An 8 mm RF conductor passes through a current transformer's earthed screen, a circuit board and an earthed wall, and needs one insulator that keeps it central in all three. It carries 550 V peak at 13.56 MHz when matched, and up to twice that when not. With the board's rear face as zero, the screen and board have a 12.4 mm hole from -9.6 mm to 0. The wall is 1.9 mm thick, begins at 6.1 mm and has an 18.3 mm hole. The board is fitted after the wall, from the front, and nothing else should be needed to hold the insulator; 400 a year.

Held between board and wall, the bush needs no screws or glue. It is turned from PTFE, which has low loss at this frequency, with three outside steps on one bore.

- The sleeve, 12 mm in diameter and 10 mm long, fills the board and the screen and stands 0.4 mm out in front. Its wall is 1.9 mm, ample for 1.1 kV peak. The path round its front end, about 2.4 mm, is the shortest to earth.
- The flange, 24 mm in diameter and 5.7 mm thick, is trapped in the 6.1 mm space. The 0.4 mm of play keeps the board from being bent.
- The nose, 18 mm in diameter, goes through the wall and 6 mm beyond. Along its surface from wall to conductor is about 11 mm.

The bore is 8.2 mm, so the conductor slides in after wall, bush and board are in place.

The model, in FreeCAD:

```python
"""Line bush."""

import FreeCAD as App
import Part
from FreeCAD import Vector

BUSH_BORE, BUSH_SLEEVE, BUSH_NOSE, BUSH_FLANGE, BUSH_ENDS = 8.2, 12, 18, 24, (-10, 5.7, 14)


def disc(d, z0, z1):
    return Part.makeCylinder(d / 2, z1 - z0, Vector(0, 0, z0))


sleeve = disc(BUSH_SLEEVE, BUSH_ENDS[0], 0)
flange = disc(BUSH_FLANGE, 0, BUSH_ENDS[1])
nose = disc(BUSH_NOSE, *BUSH_ENDS[1:])
bore = disc(BUSH_BORE, BUSH_ENDS[0] - 1, BUSH_ENDS[2] + 1)

result = sleeve.multiFuse([flange, nose]).cut(bore).removeSplitter()
Part.show(result)
```
